- It carries a robot's rotary head up and down inside a slim upright frame; 400 a year.
- Datum: mid-plane x = 0, lower block's lower edge y = 0, frame's back z = 0.
- Two guide blocks, 40 wide, tops at z = 21, centres at y = 23 and 70. M3 threads, 3.6 deep, 28 apart across and 15 along.
- Screw axis at z = 35. The nut enters from above: body 24 x 30, four M3 on a 32 circle, 30 deg to either side of the x axis, flange seat at y = 111. It needs freedom to centre by 0.2.
- Head bracket at z = 57: M4 at x = ±26, y = 12 and 99; 3 mm dowels at x = ±26, y = 55.5.
- Frame: beads reach in to |x| = 22 up to z = 34; walls at |x| = 27 up to z = 42. Cover inside |x| = 21 from z = 50.
- A 10 x 5 magnet faces +x at y = 70, z = 28.5.
- Peak thrust 510 N; 7.3 kg hangs on it. Clean, dry air.

Room is tight on every side, so the section follows the frame: 42 wide between the beads, 52 between the walls and 60 above them. Two ribs pass the cover to the table at z = 57. This is constant over the 111 mm length and suits an extrusion in 6063-T6, with seat, table and nut bore milled.

The nut's seat is 24.5 across, which leaves 0.25 mm a side for centring. Only 1.75 mm of metal remains below and above it. The seat is 30.5 deep, so it starts at y = 80.5, just past the last block screws at 77.5. Elsewhere the screw runs in a 14 mm bore.

The block screws stand in counterbores from the top and pass right through the body, so the M3 screws are 25 long. A lip 2 mm high on the right lies against the blocks and squares the slider. The magnet sits in a flat pocket in the right side.

The part in CadQuery (millimetres):

```python
"""Z slider."""

import math
import cadquery as cq

PITCH = {3: 0.5, 4: 0.7}
CLEARANCE = 3.4
COUNTERBORE = 6
NUT_FLOAT = 0.5  # a ball nut's seat over its body, so that the nut centres on its screw before it is tightened
TIP_ROOM = 0.5  # under a screw in a guide block
LEAD_IN = 0.5
REAM_STOCK = 0.2

# Heights count from the underside of the module's frame.
GUIDE_BLOCK = (40, 14)  # width, height over the rail's seat
GUIDE_HOLES = (28, 15, 3, 3.6)  # across, along, screw, thread depth
NUT_BODY = (24, 30)  # diameter, length
NUT_CIRCLE = 32
NUT_SCREW = 3
WIDTH = 60
WALL = 3
WALL_TOP = 42
COVER_HALF = 21
LAND = 52  # top of the cover at its edges
LEDGE = 21  # inner face of the rail ledges
SEAT = 7  # the rails lie on this
AXIS = 35  # height of the screw
SLIDER = 111
TABLE = 57  # top of the slider's two ribs
STROKE = 150
POSED = 41  # the slider's tail end, as it stands
TABLE_X = 26
TABLE_Y = (12, 99)
TABLE_SCREW = 4
DOWEL = (3, 8)
MAGNET = (10, 5)
BOARD_SENSOR = 36
COVER = 2
Z_BELOW = 5
Z_PORT_TOP = 30
Z_LIP = 2  # the slider's reference edge
Z_VOID = 14
Z_BLOCKS = (23, 70)
Z_BLOCK_SCREW = 25
Z_BOARD = 220
Z_MAGNET = 28.5

deck = SEAT + GUIDE_BLOCK[1]  # top of the guide blocks
datum = GUIDE_BLOCK[0] / 2  # the right side of the guide blocks, which the slider's lip lies against
neck, waist, top = WIDTH / 2 - WALL - 1, Z_PORT_TOP + 5.5, LAND - COVER - 1
inner = COVER_HALF + 1

# A lip under its right side squares it to the guide blocks
lip = [(datum, deck), (datum, deck - Z_LIP), (LEDGE, deck - Z_LIP)]
side = [
    (LEDGE, waist),
    (neck, waist),
    (neck, WALL_TOP + 1),
    (WIDTH / 2, WALL_TOP + 1),
    (WIDTH / 2, TABLE),
    (inner, TABLE),
    (inner, top),
]
left = [(-x, z) for x, z in reversed([(LEDGE, deck), *side])]

slider = (
    cq.Workplane("XZ")
    .polyline([*lip, *side, *left])
    .close()
    .extrude(-SLIDER)
    .edges("|Y")
    .filter(lambda e: deck + 1 < e.Center().z < TABLE - 1)
    .fillet(0.5)
)

# block screws
across, lengthwise, screw, thread = GUIDE_HOLES
seat = deck + Z_BLOCK_SCREW - thread + TIP_ROOM
slider = (
    slider.copyWorkplane(cq.Workplane("XY", origin=(0, 0, top)))
    .pushPoints([
        (s * across / 2, y + t * lengthwise / 2)
        for s in (-1, 1) for y in Z_BLOCKS for t in (-1, 1)
    ])
    .cboreHole(CLEARANCE, COUNTERBORE, top - seat)
)

# table screws and dowels. A thread stands at its major diameter, with the tap drill two pitches deeper.
lead = PITCH[TABLE_SCREW]
dowels = [(s * TABLE_X, SLIDER / 2) for s in (-1, 1)]
slider = (
    slider.copyWorkplane(cq.Workplane("XY", origin=(0, 0, TABLE)))
    .pushPoints([(s * TABLE_X, y) for s in (-1, 1) for y in TABLE_Y])
    .cboreHole(TABLE_SCREW - lead, TABLE_SCREW, 8.2, 8.2 + 2 * lead)
    .pushPoints(dowels)
    .cskHole(DOWEL[0], DOWEL[0] + 2 * LEAD_IN, 90, DOWEL[1] / 2)
    .pushPoints(dowels)
    .hole(DOWEL[0] - REAM_STOCK, DOWEL[1] / 2 + 1)
)

# magnet
home = Z_BOARD + BOARD_SENSOR - (POSED - Z_BELOW + STROKE)
slider = slider.cut(
    cq.Workplane("YZ", origin=(LEDGE, home, Z_MAGNET))
    .circle((MAGNET[0] + 0.1) / 2)
    .extrude(-MAGNET[1])
)

# void, nut seat and nut screws
lead = PITCH[NUT_SCREW]
nut_seat = NUT_BODY[0] + NUT_FLOAT
angle = math.radians(30)
slider = (
    slider.copyWorkplane(cq.Workplane("ZX", origin=(0, SLIDER, AXIS)))
    .pushPoints([(0, 0)])
    .hole(Z_VOID)
    .pushPoints([(0, 0)])
    .cskHole(nut_seat, nut_seat + 2 * LEAD_IN, 90, NUT_BODY[1] + 0.5)
    .rarray(NUT_CIRCLE * math.sin(angle), NUT_CIRCLE * math.cos(angle), 2, 2)
    .cboreHole(NUT_SCREW - lead, NUT_SCREW, 8.5, 8.5 + 2 * lead)
)

result = slider
```
